The last gear of a robot vacuum cleaner's wheel drive sits on the wheel's axle and turns it. 200,000 are needed a year, two per machine.

Datum: axle centre and the case's back face, z outboard.

- Driving pinion: nylon 6, 12 teeth, module 0.7, 20 degrees, profile shift +0.35, at a centre distance of 14.7 mm, z = 2.2 to 8.5. Above z = 8.5 the pinion's own wheel sweeps over this gear.
- Steel axle: round, Ø4.92, up to z = 4.2; then a 3.45 mm square up to z = 7.9.
- A retaining clip, Ø9, sits on the axle from z = 2.2 to 2.9. The axle's bush ends at z = 2.1.

The wheel turns at about 83 rpm. A stall is limited to 0.45 N m. The case is closed and greased. The gear must have no play on the axle.

At a stall the teeth carry 0.45 N m / 10.5 mm = 43 N. The centre distance asks for 30 teeth, with a shift of −0.35 to match the pinion. I make them 5.7 mm wide, from z = 2.2 to 7.9, which leaves 0.6 mm under the wheel that sweeps above. With sharp root corners, a tooth would be 1.04 mm thick at its root, and the whole load at its tip, whose slanting line crosses the tooth's middle 1.42 mm above the root, would bend it with 6 × 43 N × 1.42 mm / (5.7 mm × (1.04 mm)²) = 59 MPa.

Acetal runs well against the nylon pinion, but it yields at about 65 MPa, and sharp corners would raise the stress beyond that. So the roots have a radius of 0.3 mm, which clears the pinion's tips. At the usual 30-degree section, 0.1 mm above the root, the tooth is then 1.15 mm thick, and the load at its tip bends it with 6 × 43 N × 1.32 mm / (5.7 mm × (1.15 mm)²) = 45 MPa. The curve still raises the stress at its surface, up to 1.7 times, but at the tip a second pair of teeth shares the load. Where one tooth first bears it alone, the arm is 0.96 mm and the bending 33 MPa, at the surface 33 MPa × 1.7 = 56 MPa, which acetal bears in a stall.

The bore follows the axle: round at first, then square, 0.03 to 0.04 mm under size for a press fit without play. The square passes the torque over 3.7 mm, with about 30 MPa at its edges.

A recess of 9.6 mm in the inboard face, up to z = 3.1, clears the clip. In the outboard face a ring groove, 2.9 mm deep, cores out the body between the 8 mm hub and a 1.6 mm rim under the teeth, so that the moulding shrinks evenly and the teeth stay true.

The model, in CadQuery:

```python
"""Axle gear."""

from math import acos, cos, degrees, hypot, pi, radians, sin, tan
import cadquery as cq

WHEEL_STAGES = [(0.5, 12, 36), (0.5, 12, 36), (0.6, 13, 37), (0.7, 12, 30)]
GEAR_SHIFT = 0.35
ROOT_FILLET = 0.3  # at the teeth's roots; clears the pinion's tips
GEAR_FROM = 2.2
GEAR_PLANES = [(2.2, 4.7), (5.1, 8.1), (8.5, 11.8)]
AXLE_D = 4.92
AXLE_FLATS = 3.45
AXLE_GROOVE = (2.2, 2.95)


def polar(r, angle):
    return r * cos(radians(angle)), r * sin(radians(angle))


def teeth(module, count, shift, z0, z1):
    """Involute spur gear, 20 degrees, thinned by a tenth of the module, with a tooth on +x."""
    pressure, pitch = radians(20), module * count / 2
    base, root, tip = pitch * cos(pressure), pitch + module * (shift - 1.25), pitch + module * (shift + 0.95)
    waist = (base + tip) / 2

    def half(r):
        roll = acos(min(base / r, 1))
        return degrees(module * (pi / 2 + 2 * shift * tan(pressure) - 0.1) / (2 * pitch) + tan(pressure) - pressure - tan(roll) + roll)

    outline = cq.Workplane("XY", origin=(0, 0, z0)).moveTo(*polar(root, -half(base)))
    for k in range(count):
        at = 360 * k / count
        if k:
            outline = outline.lineTo(*polar(root, at - half(base)))
        outline = (
            outline.lineTo(*polar(base, at - half(base)))
            .threePointArc(polar(waist, at - half(waist)), polar(tip, at - half(tip)))
            .lineTo(*polar(tip, at + half(tip)))
            .threePointArc(polar(waist, at + half(waist)), polar(base, at + half(base)))
            .lineTo(*polar(root, at + half(base)))
        )
    return (
        outline.close()
        .extrude(z1 - z0)
        .edges("|Z")
        .filter(lambda edge: hypot(edge.Center().x, edge.Center().y) < root + 0.01)
        .fillet(ROOT_FILLET)
    )


AXLE_SQUARE = (AXLE_GROOVE[1] + 1.25, GEAR_PLANES[1][1] - 0.2)

top = GEAR_PLANES[1][1] - 0.2
module, _, count = WHEEL_STAGES[3]
below = cq.Workplane("XY", origin=(0, 0, GEAR_FROM))
above = cq.Workplane("XY", origin=(0, 0, top))

result = (
    teeth(module, count, -GEAR_SHIFT, GEAR_FROM, top)
    .cut(above.circle(15.6 / 2).circle(8 / 2).extrude(-2.9))
    .cut(below.circle(9.6 / 2).extrude(AXLE_GROOVE[1] + 0.15 - GEAR_FROM))  # clears the axle's clip
    .cut(below.circle((AXLE_D - 0.04) / 2).extrude(AXLE_SQUARE[0] - GEAR_FROM))
    .cut(below.rect(AXLE_FLATS - 0.03, AXLE_FLATS - 0.03).extrude(top - GEAR_FROM))
)
```
